- Holds a load roller and a guide roller under a turning ring. Datum: the ring's axis and mid-plane; y is sideways, z up, x toward the supporting cheek.
- It stands between the ring's two plates, whose inner faces are at x = ±20.1.
- Load roller: 72 across, from x = -2 to 19, centred at y = -284.3, z = -437.8, on a 25 mm axle parallel to x. Up to 5.9 kN.
- Guide roller: its 12 mm axle foot lies along a radius of the ring, in the mid-plane, 16° from straight down toward -y, and points away from the axis. The collar seats at radius 503.5. The foot is 13.5 long, and the roller 40 across.
- Support: two spacers with 20 mm spigots and M12 screws, from the cheek's side, at y, z = (-195, -620) and (-290, -553).
- The track's radius is 486. A gear of radius 155 turns about y = 0, z = -630.
- 12 a year.

The gap between the plates is 40.2, and the bracket has to share it with a 21 mm roller. I make it from 30 mm S235 plate, from x = -18 to 12, and sink the roller into a pocket 80 across and 15 deep. The pocket breaks out at the top, where the roller meets the track, and at the outer edge, where the roller stands 8 mm proud.

The 15 mm web behind it holds the pressed axle. The load acts about 12 mm from the web, so 5.9 kN bends the 25 mm axle with 71 N m, or 46 N/mm².

Two 5 mm deep spigot seats fix the position, so the M12 threads only clamp. A flat on the edge, square to the ring's radius, takes the guide roller's axle in a blind 12 mm bore.

The blank is plasma-cut to clear the gear by about 9 mm. Pocket, seats and flat are milled in one set-up, held by two tooling holes. The guide roller's bore runs in from the edge, so it is drilled and reamed in a second set-up, with the flat and the pocket's floor clocked true; only then do both rollers sit true to each other.

The part in build123d (millimetres):

```python
"""Left bracket.

x here is the brief's y, but with the opposite sign until the part is mirrored at the end; y is its z + 955, so the ring's axis lies at y = 955; z is its x + 18, from the face away from the cheek.
The side roller is the guide roller.
"""

import math
from functools import cache
from build123d import *

CLEAR = {4: 4.5, 5: 5.5, 6: 6.6, 8: 9, 10: 11, 12: 13, 16: 17}  # clearance holes
LEAD = 0.5  # lead-in chamfer of bores, spigots and shaft ends
SHAFT_D = 25
AXIS_Z = 955
TRACK_R = 486
ROLLER_D = 72
ROLLER_ANGLE = 33
ROLLER_ROOM = 80
ROLLER_AT = ((TRACK_R + ROLLER_D / 2) * math.sin(math.radians(ROLLER_ANGLE)), AXIS_Z - (TRACK_R + ROLLER_D / 2) * math.cos(math.radians(ROLLER_ANGLE)))
SIDE_FOOT = 12
SIDE_SEAT = 14
SIDE_LOW = (16, 503.5)
BRACKET_X, BRACKET_T, BRACKET_WEB = -18, 30, 15
BRACKET_OUTLINE = [(248, 525), (290, 545), (312, 525), (312, 392), (215, 310), (175, 310), (165, 360), (128, 440)]  # on from the side roller's flat
BRACKET_FLAT, BRACKET_TOOLING = (-16, 24), [(200, 400), (240, 460)]
PILLAR_AT = [(195, 335), (290, 402)]
PILLAR_SPIGOT = 20
SPIGOT_L = 5
UP = (0, 0, 1)
EAST = (1, 0, 0)
NORTH = (0, 1, 0)
LOW = (Align.CENTER, Align.CENTER, Align.MIN)
CUT = Mode.SUBTRACT


def at(origin, z=UP, x=None):
    """The place whose own z, and x if it matters, point the given ways."""
    return Plane(origin, x_dir=x or (NORTH if abs(z[0]) > 0.9 else EAST), z_dir=z).location


def polar(radius, angle):
    return radius * math.cos(math.radians(angle)), radius * math.sin(math.radians(angle))


def turned(point, angle):
    """The point (u, v), turned by that angle about the origin, in the ring's plane."""
    c, s = polar(1, angle)
    return point[0] * c - point[1] * s, point[0] * s + point[1] * c


def on(points, z):
    return [(x, y, z) for x, y in points]


def revolved(*profile):
    """The solid of revolution of points (r, z) about z."""
    with BuildPart(mode=Mode.PRIVATE) as solid:
        with BuildSketch(Plane.XZ):
            Polygon(*profile, align=None)
        revolve(axis=Axis.Z)
    return solid.part


@cache
def blind_fit(d, depth):
    """The room of a blind reamed hole, H7, under z = 0: lead-in, fit and point."""
    return revolved((0, 0), (d / 2 + LEAD, 0), (d / 2, -LEAD), (d / 2, -depth), (0, -depth - d / 2 * math.tan(math.radians(31))))


def fit_hole(d, depth=None):
    """A reamed or bored hole, H7, with its lead-in."""
    if depth:
        add(revolved((0, 0), (d / 2 + LEAD, 0), (d / 2, -LEAD), (d / 2, -depth), (0, -depth)), mode=CUT)
    else:
        CounterSinkHole(d / 2, d / 2 + LEAD, counter_sink_angle=90)


def side_seat(place, side, way):
    """About the ring's axis, the face that a side roller's axle is pressed into; way is +1 if the axle points outward."""
    angle, radius = 270 + side * place[0], place[1]
    return at((*polar(radius, angle), 0), (*polar(way, angle), 0), UP)


def bracket_outline(stock=0):
    """It begins with the flat for the side roller."""
    angle, radius = SIDE_LOW
    flat = [(y, AXIS_Z + z) for y, z in (turned((radius - stock, along), 270 + angle) for along in BRACKET_FLAT)]
    with BuildSketch(mode=Mode.PRIVATE) as outline:
        Polygon(*flat, *BRACKET_OUTLINE, align=None)
        fillet([outline.vertices().sort_by_distance(corner)[0] for corner in BRACKET_OUTLINE], 12)
    return outline.sketch


def roller_bracket(side):
    """Stands between the ring's face plates; the load roller lies in its recess, and the side roller on its edge."""
    with BuildPart() as bracket:
        extrude(bracket_outline(), BRACKET_T, dir=UP)
        with Locations((*ROLLER_AT, BRACKET_WEB)):
            Cylinder(ROLLER_ROOM / 2, BRACKET_T, align=LOW, mode=CUT)
            fit_hole(SHAFT_D)
        with Locations(*on(PILLAR_AT, BRACKET_T)):
            Hole(12 / 2)
            fit_hole(PILLAR_SPIGOT, SPIGOT_L)
        with Locations(*on(BRACKET_TOOLING, BRACKET_T)):
            Hole(CLEAR[8] / 2)  # tooling holes
        with Locations(Pos(0, AXIS_Z, -BRACKET_X) * side_seat(SIDE_LOW, 1, -1)):
            add(blind_fit(SIDE_FOOT, SIDE_SEAT + 1), mode=CUT)
        if side < 0:
            mirror(about=Plane.YZ, mode=Mode.REPLACE)
    return bracket.part


@cache
def make_left_bracket():
    return roller_bracket(-1)


result = make_left_bracket()
```
